The deck closes the top of a toy rover's body and carries three upright pieces: a mast with the head, a flag pole and a dish stand. Coordinates in mm: x to the left, y to the rear, z up from the floor.

- It lies on a flat rim at z 43.7, which reaches x ±11.7 and y 41.
- Two round pegs of the rim, 2.08 across and 2.4 high, stand at (5, 9.5) and (−5, 16).
- Ahead of y 0 it fits between the sides of a canopy, 20 apart, whose rear opening starts at y −4.5.
- The uprights stand at (0, −0.8), (8.5, 33.3) and (−8.5, 33.3). Each has a shoulder 5 across that sits at z 49, and below it a round peg 3.28 across and 2.9 long.
- A child pushes the pieces together by hand and may pull at the uprights.
- White, for indoor play; 100,000 a year.

Everything here is pushed in by hand, so the fits matter more than strength. ABS is tough enough for bosses that stay stretched round a peg, and it moulds well in white.

The three uprights stand in collars about 5.3 mm across at the top. Their holes are six-sided, 3.24 mm across flats at the mouth and slightly closer below, so a 3.28 mm round peg beds into the flats and the collar does not split. The holes run right through, which leaves no thick plug of plastic under them. Two bosses underneath take the rim's pegs in the same way, in holes 2 mm across flats.

The body is a shell open below, with a 1.2 mm top. It rises in steps: a low apron round the mast that fits between the canopy's sides, a hatch at z 48.4, and a lower plinth behind it. The shell's hollows and the rim pegs' holes face down, and pins in the mould's upper half form the uprights' holes, so no side cores are needed. Above the top plate the collars narrow upward by 1° a side. If that slope ran on below the plate, it would undercut the core by up to 0.03 mm, and the mould would not open cleanly. So that part of each collar narrows downward instead, by 0.6° a side from 5.4 mm across, as the two bosses do.

The model, in CadQuery:

```python
"""Deck."""

import math
import cadquery as cq

WALL = 1.2
DRAFT, FINE = 1.0, 0.6  # degrees: walls; ribs, bosses and bores
TIGHT = 0.04  # widens the uprights' holes over POST_PEG: more makes the fit looser
GAP = 0.1
LEAD = 0.3  # lead-in chamfer
SEAT = 3  # so deep a hole stays straight, to grip; the rest has draft
PEG = 2.0
BOSS = 4.2
HEAD_PIVOT = (-0.8, 64)
RIM_TOP = 43.7
DECK_X, DECK_FRONT, DECK_REAR, DECK_STEP, DECK_TOP, APRON_TOP = 11.3, 4, 36.5, 46.1, 48.4, 46.7
POST_X, POST_Y, POST_SEAT, POST_PEG, POST_COLLAR = 8.5, 33.3, 49, 3.2, 5.2
DECK_PEGS = [(5, 9.5), (-5, 16)]
CANOPY_BACK = -4.5


def level(z, y=0):
    return cq.Workplane("XY", origin=(0, y, z))


def both_sides(half):
    """An outline that is symmetric across its first axis' zero."""
    return [*half, *[(-u, v) for u, v in reversed(half) if u]]


def oblong(x, y0, y1, r):
    """A rounded outline on the rim, from -x to x and y0 to y1."""
    sketch = cq.Sketch().rect(2 * x, y1 - y0).vertices().fillet(r)
    return level(RIM_TOP, (y0 + y1) / 2).placeSketch(sketch)


def hexagon(z, at, across_flats):
    return level(z).center(*at).polygon(6, across_flats / math.cos(math.pi / 6))


DECK_POSTS = [(0, HEAD_PIVOT[0]), (POST_X, POST_Y), (-POST_X, POST_Y)]


def make_deck():
    hatch = 21.5
    # Plinth, low in front and high behind; hatch; apron under the mast
    deck = oblong(DECK_X, DECK_FRONT, DECK_REAR, 0.6).extrude(DECK_STEP - RIM_TOP)
    deck = deck.cut(
        cq.Workplane("YZ")
        .polyline([(DECK_FRONT + 1.2, 44.7), (16.2, 44.7), (17.2, DECK_STEP), (DECK_FRONT + 1.2, DECK_STEP)])
        .close()
        .extrude(20, both=True)
    )
    deck = deck.union(oblong(DECK_X - 0.3, DECK_FRONT + 0.2, hatch, 0.6).extrude(DECK_TOP - RIM_TOP, taper=2))
    deck = deck.union(oblong(9.7, CANOPY_BACK + 0.4, DECK_FRONT + 1, 0.6).extrude(APRON_TOP - RIM_TOP, taper=2))
    for way in (-1, 1):
        deck = deck.union(
            level(RIM_TOP)
            .center(way * (DECK_X - 0.8), DECK_FRONT + 0.7)
            .circle(1.7 / 2)
            .extrude(DECK_TOP - RIM_TOP + 0.1, taper=DRAFT)
        )
        deck = deck.union(
            level(DECK_TOP).center(way * (DECK_X - 1.4), hatch - 2.4).rect(1.8, 4.4).extrude(0.7, taper=10)
        )

    # Handle on the hatch
    deck = deck.union(
        level(DECK_TOP)
        .polyline(both_sides([(6.2, 18), (6.2, 15), (7.6, 15), (7.6, 18.6), (6.8, 19.4)]))
        .close()
        .extrude(0.7, taper=8)
    )

    # Hollow underneath
    for y0, y1, x, top in (
        (CANOPY_BACK + 1.7, DECK_FRONT + 2, 8.4, APRON_TOP),
        (DECK_FRONT + 1.5, hatch - 1.3, 9.7, DECK_TOP),
        (hatch - 2, DECK_REAR - WALL, 9.7, DECK_STEP),
    ):
        deck = deck.cut(level(RIM_TOP, (y0 + y1) / 2).rect(2 * x, y1 - y0).extrude(top - WALL - RIM_TOP, taper=2))

    # Each collar narrows both ways from within the top plate, so that both halves of the mould come free
    middle = DECK_STEP - 0.3
    for at in DECK_POSTS:
        deck = (
            deck.union(level(middle).center(*at).circle(POST_COLLAR / 2 + 0.1).extrude(POST_SEAT - middle, taper=DRAFT))
            .union(level(middle).center(*at).circle(POST_COLLAR / 2 + 0.1).extrude(RIM_TOP - middle, taper=FINE))
            .cut(hexagon(POST_SEAT, at, POST_PEG + TIGHT).extrude(RIM_TOP - POST_SEAT, taper=FINE))
            .cut(level(POST_SEAT).center(*at).circle(POST_PEG / 2 + LEAD).extrude(-LEAD - GAP, taper=45))
        )

    # Six-sided, so that a round peg beds into the flats without splitting the boss.
    # Past its seat the hole only cores the boss out.
    for at in DECK_PEGS:
        deck = (
            deck.union(
                level(DECK_TOP - 0.5)
                .center(*at)
                .circle((BOSS + 0.1) / 2)
                .extrude(RIM_TOP - DECK_TOP + 0.5, taper=FINE)
            )
            .cut(hexagon(RIM_TOP, at, PEG).extrude(SEAT))
            .cut(level(RIM_TOP).center(*at).circle(PEG / 2 + LEAD).extrude(LEAD + GAP, taper=45))
            .cut(level(RIM_TOP).center(*at).circle((PEG - 0.4) / 2).extrude(DECK_TOP - WALL - RIM_TOP, taper=FINE))
        )
    return deck


result = make_deck()
```
